Where a robot's forearm meets its wrist, a cable bundle comes down the hollow forearm and twists as the arm rolls. We need something to hold its end, and to earth the wrist. Yearly need: 400.

Origin: the roll axis at the wrist's inner floor, Z pointing up the forearm. The floor has a flat seat at Z 0, from X 12 to the neck's wall 36 mm from the axis, Y ±12, with two M4 threads at X 19, Y ±6. The cables pass on beside it.

A 10 mm bundle runs parallel to Z at X −3.3, Y −6.5. Its rubber-lined clip is 12 mm wide and centred at Z 41. The clip's foot lies 7.3 mm from the bundle's axis in X, and its M5 hole 12.5 mm away in Y. One M5 ring lug needs a place too. The forearm, 62 mm in bore, slides over everything afterwards. Loads are light, and it's dry.

The clip's foot has to lie on a face at X 4, and the floor's threads are at X 19. An L-shaped bracket joins the two with one bend. I laser-cut it from 3 mm S235, bend it and zinc plate it, which also suits the earth lug.

The foot runs from X 4 to 26 and is 24 mm wide. Its far corners are 28.6 mm from the axis, so the forearm's 31 mm radius slides past. Two 4.5 mm holes take the M4 screws.

The upright is 49 mm high, enough to back the whole width of the clip at Z 41. Both M5 threads are at Y 6: the clip's at Z 41 and the earth lug's at Z 26. They are tapped directly in the 3 mm sheet, which is enough for a clip and a lug and saves loose nuts inside the neck.

The part in OpenSCAD (millimetres):

```openscad
// Neck bracket.

$fn = 96;

CLIP_PLATE_T = 3;
NECK_BRACKET = [4, 26];
NECK_BRACKET_W = 24;
NECK_BRACKET_H = 49;

// Holes: points on the face, diameter
foot = [[[19, -6], [19, 6]], 4.5];
clip = [[[6, 41]], 5];
earth = [[[6, 26]], 5];

heel = NECK_BRACKET[0];
toe = NECK_BRACKET[1];
t = CLIP_PLATE_T;
eps = 0.01;

module angle() {
    difference() {
        hull() {
            translate([heel + 2 * t, 2 * t]) circle(r = 2 * t);
            polygon([[toe, 0], [toe, NECK_BRACKET_H], [heel, NECK_BRACKET_H]]);
        }
        hull() {
            translate([heel + 2 * t, 2 * t]) circle(r = t);
            polygon([
                [toe + eps, t],
                [toe + eps, NECK_BRACKET_H + eps],
                [heel + t, NECK_BRACKET_H + eps]
            ]);
        }
    }
}

// Cuts through a plate that lies on the XY plane.
module drill(holes) {
    for (p = holes[0])
        translate([p[0], p[1], -eps])
            cylinder(d = holes[1], h = t + 2 * eps);
}

difference() {
    rotate([90, 0, 0])
        linear_extrude(height = NECK_BRACKET_W, center = true)
            angle();

    drill(foot);
    translate([heel, 0, 0])
        rotate([90, 0, 90]) {
            drill(clip);
            drill(earth);
        }
}
```
